The upper impeller of a drum mixer has three blades that hang down to pass a 52.5 mm opening and swing out level when it spins, their tips then 57 mm from the shaft's axis; the part wanted here carries them on a plain Ø12.67 mm shaft and can be fixed at any height. The hinge pins lie tangentially, 15 mm from the shaft's axis and 120° apart, each with a Ø4 mm shank, 9.1 mm long under its head, that steps down to a Ø3 mm tail; each blade's eye is 5 mm wide and 4.5 mm in radius, with stop faces 5 mm from the pin's axis that must meet the hub 2 to 3.3 mm above the pin when level and 2 to 7 mm below it when hanging. It works in water, detergents and solvents under 60 N of upward thrust and, if the impeller jams, 4.5 N·m, at a rate of 1,000 a year.

Three forks round a collar would take long milling in stainless steel, so I cast the hub in 316 by the lost-wax process. Only the bore, pin holes and thread are machined.

- **Forks:** a 5.6 mm gap gives the eye 0.6 mm of side play between cheeks 3.2 mm thick. The gap's flat root lies 5 mm inside the pin and runs down to 7 mm below it, so one face stops the blade both level and hanging. The forks reach 20.9 mm from the axis, well inside the opening's 26.2 mm.
- **Pin holes:** 4.1 mm in one cheek and 3.1 mm in the other, so the pin's step rests on the far cheek.
- **Collar:** Ø19 mm and 34 mm long. On a shaft 0.03 mm smaller than the bore, it can tilt the blade tips by only 0.03/34 × 57 = 0.05 mm.
- **Set screw:** the collar's 3.15 mm wall would hold three turns of M6. A boss makes that six and stands above the forks, between two of them, where a key reaches it.

CAD program (CadQuery, mm):

```python
"""Impeller hub."""

import math

import cadquery as cq

M6 = (6, 1)
SHAFT_D = 12.7
COLLAR_D, COLLAR_BELOW, COLLAR_BOSS = 19, 7, (10, 12.5)
COLLAR_EDGE_R, WAX_BLEND = 1.5, 0.8
COLLAR_TOPS, COLLAR_SCREW_DOWN = (27, 19), 7.5  # upper and lower hub, above their pins; the set screw, below the top
BLADES = 3
PIN_R, PIN_D, PIN_TAIL_D = 15, 4, 3
FORK_W, FORK_GAP, FORK_R, FORK_HOLES = 12, 5.6, 5, (PIN_D + 0.1, PIN_TAIL_D + 0.1)


def around(part):
    """One copy of the part for each blade."""
    return [part.rotate((0, 0, 0), (0, 0, 1), k * 360 / BLADES) for k in range(BLADES)]


def at_fork_root(edge):
    """Edges where the forks meet the collar, without those in the bottom face."""
    on_collar = all(math.hypot(v.X, v.Y) < COLLAR_D / 2 + 0.01 for v in edge.Vertices())
    return on_collar and 1 - COLLAR_BELOW < edge.Center().z < FORK_R + 0.01


def make_hub(top, machined=True):
    """Investment-cast collar with three forks; z = 0 is the level of the pins."""
    angle = math.radians(-65)
    profile = (
        cq.Sketch()
        .circle(FORK_R)
        .polygon([
            (0, FORK_R),
            (5 - PIN_R, FORK_R),
            (5 - PIN_R, -COLLAR_BELOW),
            (-FORK_R, -COLLAR_BELOW),
            (FORK_R * math.cos(angle), FORK_R * math.sin(angle)),
            (0, FORK_R),
        ])
        .clean()
    )
    fork = (
        cq.Workplane("XZ")
        .placeSketch(profile)
        .extrude(FORK_W / 2, both=True)
        .cut(cq.Workplane("XY").box(2 * FORK_R, FORK_GAP, 2 * COLLAR_BELOW))
        .translate((PIN_R, 0, 0))
    )

    screw = cq.Plane(origin=(0, 0, top - COLLAR_SCREW_DOWN), xDir=(0, 0, -1), normal=(-1, 0, 0))
    boss = cq.Workplane(screw).circle(COLLAR_BOSS[0] / 2).extrude(COLLAR_BOSS[1])
    hub = (
        cq.Workplane("XY", origin=(0, 0, -COLLAR_BELOW))
        .circle(COLLAR_D / 2)
        .extrude(COLLAR_BELOW + top)
        .edges(">Z")
        .fillet(COLLAR_EDGE_R)
        .union(boss)
        .edges("not(%CIRCLE or %LINE)")
        .fillet(WAX_BLEND)
    )
    for part in around(fork):
        hub = hub.union(part)
    hub = hub.edges().filter(at_fork_root).fillet(WAX_BLEND)

    if machined:
        hub = hub.faces(">Z").workplane().hole(SHAFT_D)
        hub = hub.cut(cq.Workplane(screw).circle(M6[0] / 2).extrude(COLLAR_BOSS[1]))
        for d, side in zip(FORK_HOLES, (1, -1)):
            pin = cq.Workplane("XZ", origin=(PIN_R, 0, 0)).circle(d / 2).extrude(side * FORK_W / 2)
            for part in around(pin):
                hub = hub.cut(part)
    return hub


result = make_hub(COLLAR_TOPS[0])
```
